- Holds a fineliner, 9.5 mm in diameter, in a robot's pen holder, and lets it rise by 6 mm when the desk is high.
- Heights from the holder's datum, up positive; the pen's tip is at −100.
- Two PTFE bushes, bore 15.96 once fitted: the upper from −4 to 0.5, the lower from −25.5 to −21.
- A spring between them pushes the sleeve down: 19.6 outside, 18 inside, its upper end at −4, 15 long when the pen is down.
- The space round the spring is 20.6 across.
- Both ends of the 6 mm travel need a stop.
- The pen must come out with a hexagon key, and mustn't tilt in its holder.
- Forces of a newton or two; constant small strokes while drawing. 100 a year.

Smooth, light travel decides this part. It is turned from 6061 and hard anodised, since bare aluminium would wear in the bushes.

The running diameter is 15.92 mm, which leaves 0.04 mm in the bushes. Over their 26 mm span that lets the tip move by about ±0.14 mm.

A flange, Ø19.6 × 2 mm, rests on the lower bush and carries the spring. Above it a Ø17.2 step centres the coils. The step ends at −10, so it meets the upper bush after exactly 6 mm. Both stops are thus turned on the sleeve, and the spring never closes fully.

The bore is 9.6 mm. Two M3 set screws hold the pen, 42 mm apart, so it can't tilt. They sit at +4 and −38, outside the bushes; the lower one is still clear of its bush when the pen is fully raised. The 3.2 mm wall takes a 3 mm screw without letting it stand out.

The part in CadQuery (millimetres):

```python
"""Pen sleeve."""

import math
import cadquery as cq

PEN_FLOAT = 6
M3 = 3
LEAD = 0.3  # lead-in chamfers
TOP_RING_Z = (-4, 1)
COLLAR_Z = -21
SLEEVE_D, SLEEVE_Z, SLEEVE_FLANGE, SLEEVE_PILOT, SLEEVE_PLAY = 16, (-42.5, 6.5), (19.6, 2), 17.2, 0.08  # the bushes close by half of this play as they are pressed in
GRUB_Z, GRUB_ANGLE = (4, -38), 225
PEN_D = 9.5


def polar(r, angle, start=(0, 0)):
    return start[0] + r * math.cos(math.radians(angle)), start[1] + r * math.sin(math.radians(angle))


def bore(d, start, way, length):
    """A cylinder from start along way."""
    return cq.Workplane(cq.Plane(origin=start, normal=way)).circle(d / 2).extrude(length)


PEN_BORE = PEN_D + 0.1


def sleeve_section():
    """The outside, upward: the flange rests on the lower bush, the step above it ends the travel."""
    r, (low, top), seat, step = (SLEEVE_D - SLEEVE_PLAY) / 2, SLEEVE_Z, COLLAR_Z + SLEEVE_FLANGE[1], TOP_RING_Z[0] - PEN_FLOAT
    return [(r - LEAD, low), (r, low + LEAD), (r, COLLAR_Z), (SLEEVE_FLANGE[0] / 2, COLLAR_Z), (SLEEVE_FLANGE[0] / 2, seat), (SLEEVE_PILOT / 2, seat), (SLEEVE_PILOT / 2, step), (r, step), (r, top - LEAD), (r - LEAD, top)]


sleeve = (
    cq.Workplane("XZ")
    .polyline([(PEN_BORE / 2, SLEEVE_Z[0]), *sleeve_section(), (PEN_BORE / 2, SLEEVE_Z[1])])
    .close()
    .revolve(360, (0, 0), (0, 1))
)
for z in GRUB_Z:
    sleeve = sleeve.cut(bore(M3, (0, 0, z), (*polar(1, GRUB_ANGLE), 0), SLEEVE_D))

result = sleeve
```
